Six M12 screws hold a robot's cast aluminium arm to its shoulder reducer. Their heads would crush the casting, which yields at about 165 MPa. We want something under the heads that prevents it.

The screws stand on a 104 mm pitch circle, at 60, 90, 120, 240, 270 and 300 degrees from the arm's centreline. Each is tightened to 70 kN. The heads are 18 mm across and the casting's holes 13.5. The machined floor they stand on is 133 mm in diameter, at the bottom of a dish. A grease nipple in its centre must stay within reach.

The joint reverses with every cycle and must not settle. The hall is dry. 400 robots a year, one set each.

Directly under a head there are only π/4 x (18² - 13.5²) = 111 mm² of casting, so 70 kN would press with 630 MPa. The load has to spread to about 28 mm diameter. That gives 473 mm² and 148 MPa, under the limit but without much to spare.

Separate washers of that size don't fit: neighbouring screws are 104 x sin 15° = 26.9 mm apart. One ring serves all six and goes on in one move.

If the load spread at 45 degrees, 5 mm of thickness would widen 18 mm to 28. But 45 degrees is hopeful; the usual figure for bolted joints is 30. Then 5 mm widens 18 mm only to 23.8, which leaves 301 mm² and 233 MPa, 41% over the casting's yield. The ring is therefore 8 mm thick. That widens 18 mm to 27.2 and gives 440 mm² and 159 MPa, which is under the yield, but only by 6 MPa.

It is 28 mm wide, from 76 to 132 mm in diameter. It drops into the 133 mm floor and leaves the middle open for the grease gun.

The arm's designer is asked for M12 x 50 screws in place of M12 x 45. Through the ring and the arm's 22 mm floor they reach 20 mm into the reducer, whose threads are 24 mm deep; the shorter ones would reach only 15.

S355 plate is hard enough for the heads. The ring is flat with six 13.5 mm holes, so it is simply laser-cut, then blackened.

CAD program (OpenSCAD, mm):

```openscad
// Shoulder clamp ring.

$fn = 180;

ring_od = 132;
ring_id = 76;
ring_thick = 8;  // at 30 degrees it spreads a head's load from 18 mm to 27.2

out_pcd = 104;
out_angles = [60, 90, 120, 240, 270, 300];
out_clear = 13.5;  // M12

eps = 0.01;

module ring_blank() {
    difference() {
        circle(d = ring_od);
        circle(d = ring_id);
        for (a = out_angles)
            rotate(a)
                translate([out_pcd / 2, 0])
                    circle(d = out_clear);
    }
}

linear_extrude(ring_thick)
    ring_blank();
```
